- Each wheel of a small rover has twelve of these in its hub. A bar holds the root of one spring leaf and ties the two hub rings together.
- The rings' inner faces must stand 120 mm apart, equal all round, since that sets the wheel bearings.
- Datum: the middle of the bar's length. Each ring has one 3.4 mm hole on the bar's axis and a flat 4 mm inward of it, 9 mm long.
- The leaf lies 4 mm outward of the axis. It is 118 mm wide, with 3.4 mm holes at 0 and 42 mm either side; 12 mm M3 screws come through 5 mm of clamp and leaf.
- A dust tube runs 1.5 mm inside the plane of the flats.
- Worst load: 141 N from one leaf, which also twists the bar with about 7 N m.
- 48 a year.

Both the flats and the leaf ask for a plane 4 mm from the axis, so 8 mm square bar fits as it comes. It is 6061-T6, sawn, then faced on the lathe to 120 mm. The facing matters: unequal bars would tilt the rings and with them the bearings.

Each end has an M3 thread 9 mm deep. The rings' flats stop the bar from turning, so one screw an end will do. Three M3 threads go through the side at 0 and ±42 mm to clamp the leaf across its width. The 12 mm screws reach 7 mm in and do not come out towards the dust tube.

Between the flats the bar spans 102 mm. With 141 N in the middle the moment is 3,600 N mm. The centre thread leaves 5 mm of width, a modulus of 53 mm³, so the stress is about 68 MPa, far below the alloy's 240. The twist, 3.5 N m to each end, adds some 33 MPa of shear, which it also bears.

The part in build123d (millimetres):

```python
"""Leaf bar."""

import math
from collections import namedtuple
from build123d import *

PITCH = {2.5: 0.45, 3: 0.5, 4: 0.7}
SINK = {3: 6.8, 4: 9.0}  # countersinks for ISO 10642
BAR = 8
BAR_L = 120
LEAF_SCREW_Z = 42
Holes = namedtuple("Holes", "at d face depth kind head blind", defaults=("plain", None, False))


def core_depth(holes):
    """A blind thread is drilled three pitches deeper."""
    return abs(holes.depth) + 3 * PITCH[holes.d] * holes.blind


def drill(*groups, on=Plane.XY):
    """Takes holes out of the part in hand."""
    tools = []
    for h in groups:
        way = math.copysign(1, h.depth)
        for x, y in h.at:
            mouth = Plane(on.from_local_coords((x, y, h.face)), z_dir=on.z_dir * way)
            tools.append(Solid.make_cylinder(h.d / 2, abs(h.depth), mouth))
            if h.kind == "tap" and h.blind:
                tools.append(Solid.make_cylinder((h.d - PITCH[h.d]) / 2, core_depth(h), mouth))
            if h.head == "sink":
                top = SINK[int(h.d)] / 2
                tools.append(Solid.make_cone(top, 1, top - 1, mouth))
            elif h.head:
                tools.append(Solid.make_cylinder(h.head[0] / 2, h.head[1], mouth))
    add(tools, mode=Mode.SUBTRACT)


BAR_END_HOLES = [Holes([(0, 0)], 3, side * BAR_L / 2, -side * 9, "tap", blind=True) for side in (-1, 1)]
BAR_SIDE_HOLES = Holes([(0, k * LEAF_SCREW_Z) for k in (-1, 0, 1)], 3, BAR / 2, -BAR, "tap")

with BuildPart() as part:
    Box(BAR, BAR, BAR_L)
    drill(*BAR_END_HOLES)
    drill(BAR_SIDE_HOLES, on=Plane.YZ)

result = part.part
```
